In a servo motor's holding brake, a magnet pulls a steel armature on to fixed pole faces. This part joins the armature to the hub on the shaft, turns with both, and draws the armature back when the coil cancels the magnet.

- Hub: flat flange, 36 mm outside, with three 2 mm rivets on a 29 mm circle at 0°, 120° and 240°. Their heads are 3.5 mm wide.
- Armature: three M2 screws on the same circle at 60°, 180° and 300°, with 4 mm heads.
- Stroke: 0.2 to 0.25 mm along the shaft. With the brake open, both fixings lie in one plane.
- Return force with the brake closed at 0.2 mm: 75 to 90 N. Up to 65 N of magnet pull can remain, and any excess weakens the brake.
- Torque: 1 Nm either way, without play.
- Room: outside the 12 mm shaft and within the hub flange.
- Speed up to 8,000 rpm.
- 10,000 a year.

The part must be soft along the shaft and stiff around it. A flat ring fixed by turns to hub and armature does both: its six arcs bend for the stroke and carry torque in their own plane, with no sliding joint to rattle.

The ring is 23 mm inside and 35 mm outside, so its 6 mm width is centred on the fixing circle. The 2.1 mm holes leave 1.95 mm of strip on each side.

Between the heads, each arc has about 11.4 mm free. At 0.45 mm thick, six arcs give 6 × 12 × 185,000 × 0.0456 / 11.4³ × 0.2 = 82 N. Force follows the cube of thickness: 0.4 mm would give 58 N, less than the magnet's remaining pull, and 0.5 mm about 112 N, too much lost from the clamp.

Bending stress is 3 × 185,000 × 0.45 × 0.25 / 11.4² = 480 MPa at the longest stroke. Soft stainless would yield, so the ring is blanked from hard 301 strip. All features are flat, so one die stroke makes them.

CAD program (build123d, mm):

```python
"""Flat spring. Riveted to the hub and screwed to the armature by turns: it carries the torque, and draws the armature back."""

from math import cos, radians, sin
from build123d import *

LEAF_T = 0.45
LEAF_D = 35
LEAF_BORE = 23
RIVET_R = 14.5
RIVET_D = 2


def polar(r, angle):
    return r * cos(radians(angle)), r * sin(radians(angle))


HUB_RIVETS = [polar(RIVET_R, 120 * k) for k in range(3)]
ARMATURE_SCREWS = [polar(RIVET_R, 60 + 120 * k) for k in range(3)]


def spun(outline):
    """An outline of (radius, z) turned about z."""
    with BuildPart() as part:
        with BuildSketch(Plane.XZ):
            Polygon(*outline, align=None)
        revolve(axis=Axis.Z)
    return part.part


def ring(bore, d, z0, z1):
    return spun([(bore / 2, z0), (d / 2, z0), (d / 2, z1), (bore / 2, z1)])


def holes(places, d, z0, z1):
    return Part([Pos(*p) * ring(0, d, z0, z1).solid() for p in places])


with BuildPart() as part:  # drawn flat, though the closed brake bows it by the stroke
    add(ring(LEAF_BORE, LEAF_D, 0, LEAF_T))
    add(holes(HUB_RIVETS + ARMATURE_SCREWS, RIVET_D + 0.1, 0, LEAF_T), mode=Mode.SUBTRACT)

result = part.part
```
